- Links a toy robot's hip to its boot; 400,000 a year.
- Datum: knee axis along x, z up.
- Hip: socket for a 7 mm ball at z = 21.5, with a soft cup above it. The leg leaves through a slot that runs fore and aft, its inner wall 2.4 mm from the ball's centre and its outer one sloping away, and swings 60° each way.
- Boot: two cheeks 7.2 mm apart, in a round room 14.6 mm across. Above the knee the boot opens as a wedge, 6 mm deep at the axis and 27° to each side.
- Knee friction: a fixed soft sleeve, 7.4 mm across its ribs, to be squeezed 0.2 mm all round.
- Knee stops: two 2.7 mm pins in the boot, 8.6 mm from the axis and 43° either side of straight down. The knee should stop at 25° each way.
- Loads: 90 N pull; a child's sideways push on the boot, whose sole is 24.5 mm below the knee axis.

The hip's slot limits the stem to 4.2 mm, and that is the weak section. The thigh is die-cast zinc, which yields at about 220 MPa, so the stem bears 220 × 7.3 = 1.6 N·m. A 0.8 mm radius at the ball's root keeps the stress from peaking there. A 90 N pull is only 6.5 MPa.

The sideways push decides the material. Once the hip is at its stop, the stem bends over the slot's edge, about 40 mm above the sole, and yields at 1.6 / 0.040 = 40 N there. Acetal slides well in the cup, but yields at about 65 MPa: the same stem would bear only 65 × 7.3 = 0.47 N·m, or 12 N at the sole, and a child easily pushes harder. Whether 40 N is enough is still open, for the brief sets no force and a child may push harder: first castings must be pushed sideways at the sole, and turned in the hip and the knee to see that zinc too slides well in the cup and on the sleeve.

In zinc the thigh weighs 7.6 g, 6 g more than in acetal. Its flash is trimmed and the casting tumbled, so that no edge cuts the cup or the sleeve. It stays unpainted, for paint would rub off in the hip.

Below, the leg swells to 6.9 × 5 mm and joins a disc 13.8 mm across. The disc is 6.9 mm thick, which leaves 0.3 mm of play between the cheeks. Its eye is 7 mm, for the 0.2 mm squeeze, with chamfered ends that lead the sleeve in.

A lug 2.6 mm wide hangs 9.2 mm below the axis and meets a pin after 25°. Dimples in the ball and pockets over the eye thin the thick sections, which would otherwise shrink and turn porous.

CAD program (FreeCAD, mm):

```python
"""Thigh, die-cast in zinc. The knee's disc with its stop lug, a tapering neck, and the hip's ball."""

import math
import FreeCAD as App
import Part
from FreeCAD import Vector

DRAFT = 1.5
ROUNDNESS = 0.15
BALL_D = 7
STEM_D = 4.2  # in zinc it bears 1.6 N m
DIMPLE_D, DIMPLE_WEB = 2.4, 1.4  # cores the ball from both sides
HIP_Z = 46
HIP_ROOT_R = 0.8
KNEE_Z = 24.5
KNEE_R = 6.9
KNEE_HALF = 3.45
KNEE_EYE_D = 7
LUG_HALF = 1.3
LUG_REACH = 9.2
THIGH_DEPTH, THIGH_STEP = 5, 10
THIGH_NECK = [(9.6, 6.5, 4.6), (11.4, 6.1, 4.55), (13.4, 4.9, 4.45), (15, 4.4, 4.4)]  # height over the knee, width, depth
X, Y, Z = Vector(1, 0, 0), Vector(0, 1, 0), Vector(0, 0, 1)
SIDES = (1, -1)


def tan(degrees):
    return math.tan(math.radians(degrees))


def polar(radius, degrees):
    return radius * math.cos(math.radians(degrees)), radius * math.sin(math.radians(degrees))


def quarter(fullness):
    """A quarter of an oval of size 1, from (1, 0) to (0, 1). A share of a true circle gives its flats their draft."""
    points = []
    for k in range(181):
        c, s = polar(1, k / 2)
        r = ROUNDNESS + (1 - ROUNDNESS) / (abs(c) ** fullness + s ** fullness) ** (1 / fullness)
        points.append((c * r, s * r))
    return points


def evenly(points, count):
    """count + 1 points at even steps along a line of points."""
    points = [Vector(x, y, 0) for x, y in points]
    run = [0]
    for a, b in zip(points, points[1:]):
        run.append(run[-1] + (b - a).Length)
    spots, i = [points[0]], 0
    for k in range(1, count):
        s = run[-1] * k / count
        while run[i + 1] <= s:
            i += 1
        spots.append(points[i] + (points[i + 1] - points[i]) * ((s - run[i]) / (run[i + 1] - run[i])))
    return spots + [points[-1]]


def oval(a0, a, a1, b0, b, b1, corners):
    """Points round an outline that runs from a0 to a1 and from b0 to b1, and is widest at a and b."""
    reaches = ((a1 - a, b1 - b, 1), (a0 - a, b1 - b, -1), (a0 - a, b0 - b, 1), (a1 - a, b0 - b, -1))
    fine = [(a + da * u, b + db * v) for (da, db, way), n in zip(reaches, corners) for u, v in quarter(n)[::way][1:]]
    start = len(fine) * 7 // 8
    return evenly(fine[start:] + fine[:start + 1], 36)[:-1]


def lofted(sections):
    wires = []
    for points in sections:
        curve = Part.BSplineCurve()
        curve.interpolate(Points=points, PeriodicFlag=True, Parameters=[float(k) for k in range(len(points) + 1)])
        wires.append(Part.Wire([curve.toShape()]))
    return Part.makeLoft(wires, True, False, False, 8)


def facing(at, along):
    """The placement at a point, with z along a direction. Its x runs with x, or with y when it faces along x."""
    across = Y if abs(along.x) > 0.9 else X
    return App.Placement(at, App.Rotation(across, along.cross(across), along, "ZXY"))


def pin(at, along, d, length, flare=-DRAFT):
    """A drafted pin or hole, d across where it starts."""
    return Part.makeCone(d / 2, d / 2 + length * tan(flare), length, at, along)


def rounded(width, height, r, z):
    """The outline of a rectangle with round corners, centred on the z axis."""
    x, y = width / 2, height / 2
    k = r * (1 - math.sqrt(0.5))
    return Part.Wire([
        Part.LineSegment(Vector(-x + r, -y, z), Vector(x - r, -y, z)).toShape(),
        Part.Arc(Vector(x - r, -y, z), Vector(x - k, -y + k, z), Vector(x, -y + r, z)).toShape(),
        Part.LineSegment(Vector(x, -y + r, z), Vector(x, y - r, z)).toShape(),
        Part.Arc(Vector(x, y - r, z), Vector(x - k, y - k, z), Vector(x - r, y, z)).toShape(),
        Part.LineSegment(Vector(x - r, y, z), Vector(-x + r, y, z)).toShape(),
        Part.Arc(Vector(-x + r, y, z), Vector(-x + k, y - k, z), Vector(-x, y - r, z)).toShape(),
        Part.LineSegment(Vector(-x, y - r, z), Vector(-x, -y + r, z)).toShape(),
        Part.Arc(Vector(-x, -y + r, z), Vector(-x + k, -y + k, z), Vector(-x + r, -y, z)).toShape(),
    ])


def bar(at, along, width, height, length, r=0.4, flare=-DRAFT):
    """A drafted bar or pocket with round corners, width by height where it starts."""
    grow = 2 * length * tan(flare)
    part = Part.makeLoft([rounded(width, height, r, 0), rounded(width + grow, height + grow, r, length)], True, True)
    return part.transformed(facing(at, along).toMatrix())


def prism(corners, z, length):
    points = [Vector(x, y, z) for x, y in corners]
    return Part.Face(Part.makePolygon(points + points[:1])).extrude(Z * length)


def turned(at, along, profile):
    """A body of revolution through points of radius and height, closed along its axis."""
    ends = [(0, profile[-1][1]), (0, profile[0][1])]
    points = [Vector(r, 0, h) for r, h in profile + ends]
    part = Part.Face(Part.makePolygon(points + points[:1])).revolve(Vector(0, 0, 0), Z, 360)
    turn = App.Placement(Vector(0, 0, 0), App.Rotation(Z, 40))
    return part.transformed((facing(at, along) * turn).toMatrix())


def dimples(at, along):
    return [pin(at + along * (s * DIMPLE_WEB / 2), along * s, DIMPLE_D - 0.2, BALL_D / 2, 2) for s in SIDES]


def ball_stud(length, root):
    """A ball on a stem that runs down z, with a radius at its root."""
    r, ball = STEM_D / 2, BALL_D / 2
    centre = Vector(r + root, 0, -math.sqrt((ball + root) ** 2 - (r + root) ** 2))
    on_ball = centre * (ball / (ball + root))
    on_stem = Vector(r, 0, centre.z)
    middle = (on_ball + on_stem) * 0.5 - centre
    middle = centre + middle * (root / middle.Length)
    top, foot, end = Vector(0, 0, ball), Vector(r, 0, -length), Vector(0, 0, -length)
    side = Part.Wire([
        Part.Arc(top, Vector(ball, 0, 0), on_ball).toShape(),
        Part.Arc(on_ball, middle, on_stem).toShape(),
        Part.LineSegment(on_stem, foot).toShape(),
        Part.LineSegment(foot, end).toShape(),
        Part.LineSegment(end, top).toShape(),
    ])
    return Part.Face(side).revolve(Vector(0, 0, 0), Z, 360).rotated(Vector(0, 0, 0), Z, 40)


length, eye = HIP_Z - KNEE_Z, KNEE_EYE_D / 2
origin = Vector(0, 0, 0)
thigh = turned(origin, X, [(KNEE_R - 0.1, -KNEE_HALF), (KNEE_R, 0), (KNEE_R - 0.1, KNEE_HALF)])
half, edge = THIGH_DEPTH / 2, THIGH_DEPTH / 2 - 0.08
step = prism([(KNEE_HALF, edge), (0, half), (-KNEE_HALF, edge), (-KNEE_HALF, -edge), (0, -half), (KNEE_HALF, -edge)], 4, THIGH_STEP - 4)
thigh = thigh.fuse(step).removeSplitter()
neck = lofted([[Vector(p.x, p.y, z) for p in oval(-width / 2, 0, width / 2, -depth / 2, 0, depth / 2, [3] * 4)] for z, width, depth in THIGH_NECK])
thigh = thigh.fuse(neck).removeSplitter()
stud = ball_stud(length - THIGH_NECK[-1][0] + 1, HIP_ROOT_R).translated(Vector(0, 0, length))
thigh = thigh.fuse(stud).removeSplitter()
for dimple in dimples(Vector(0, 0, length), X):
    thigh = thigh.cut(dimple)
lug = bar(Vector(0, 0, -LUG_REACH), Z, 4, 2 * LUG_HALF, 3, flare=0)
thigh = thigh.fuse(lug).removeSplitter()
thigh = thigh.cut(turned(origin, X, [(eye + 0.4, -KNEE_HALF - 0.1), (eye + 0.04, 0.3 - KNEE_HALF), (eye, 0), (eye + 0.04, KNEE_HALF - 0.3), (eye + 0.4, KNEE_HALF + 0.1)]))
for s in SIDES:
    thigh = thigh.cut(bar(Vector(s * (KNEE_HALF + 0.1), 0, 7.4), X * -s, 2.4, 3.8, 2.7, r=1, flare=-2))  # core pockets

result = thigh.removeSplitter()
Part.show(result)
```
